A tracked sprayer's track beam is an inverted steel channel, 130 mm wide outside, with 4 mm walls and inner corners of 4 mm radius. Measured down from its top face, its sides end at 60 mm. A cross tube 60 mm wide butts against one side, from 12 to 52 mm down, and in a skid turn brings in a bending moment of about 240 N m. Design the piece inside the channel, on the tube's centreline, that carries this moment to both sides of the beam. Wheels of 52 mm radius turn below, with the nearest axle 75 mm along the beam and 100 mm down. Mud and water get in. We need 1,800 a year.

The tube pushes and pulls on one thin side wall, which would bend by itself. A flat plate across the channel ties that wall to the top and the far side. I cut it by laser from 4 mm S355, the same thickness as the beam, so the welds join equal sections.

It is 121.6 mm wide, leaving 0.2 mm at each side for fitting and welding. The upper corners are cut off by 5 mm to clear the channel's 4 mm inner radius. The plate reaches from the underside of the top to 58 mm down, so it backs the tube's full height and stays 2 mm inside the beam's edge, well clear of the wheels.

Across the 122 mm channel, 240 N m makes a shear force of 2.0 kN. On 54 x 4 mm that is 9 MPa. Bending counts for more: at the tube's side the plate takes the whole 240 N m, and the cut corner leaves it only 49 mm high there. Its section modulus is 4 x 49² / 6 = 1,601 mm³, so that makes 150 MPa, even without help from the beam's top. S355 yields at 355 MPa, so the plate holds.

The part in FreeCAD (millimetres):

```python
"""Beam web. x runs across the beam from its middle, y up from the ground; the beam's top face lies at y = 180."""

import FreeCAD as App
import Part
from FreeCAD import Vector

BEAM_W = 130
BEAM_T = 4
BEAM_TOP = 180
BEAM_LOW = 120


def both_ways(corners):
    """The corners of a right half, and those of the left half after them."""
    return [*corners, *[(-x, y) for x, y in reversed(corners)]]


# It carries a cross tube's bending moment into both sides of the beam
half, top, corner = BEAM_W / 2 - BEAM_T - 0.2, BEAM_TOP - BEAM_T, BEAM_T + 1
corners = both_ways([(half - corner, top), (half, top - corner), (half, BEAM_LOW + 2)])
outline = Part.makePolygon([Vector(x, y, 0) for x, y in [*corners, corners[0]]])
web = Part.Face(outline).extrude(Vector(0, 0, BEAM_T))

result = web
Part.show(result)
```
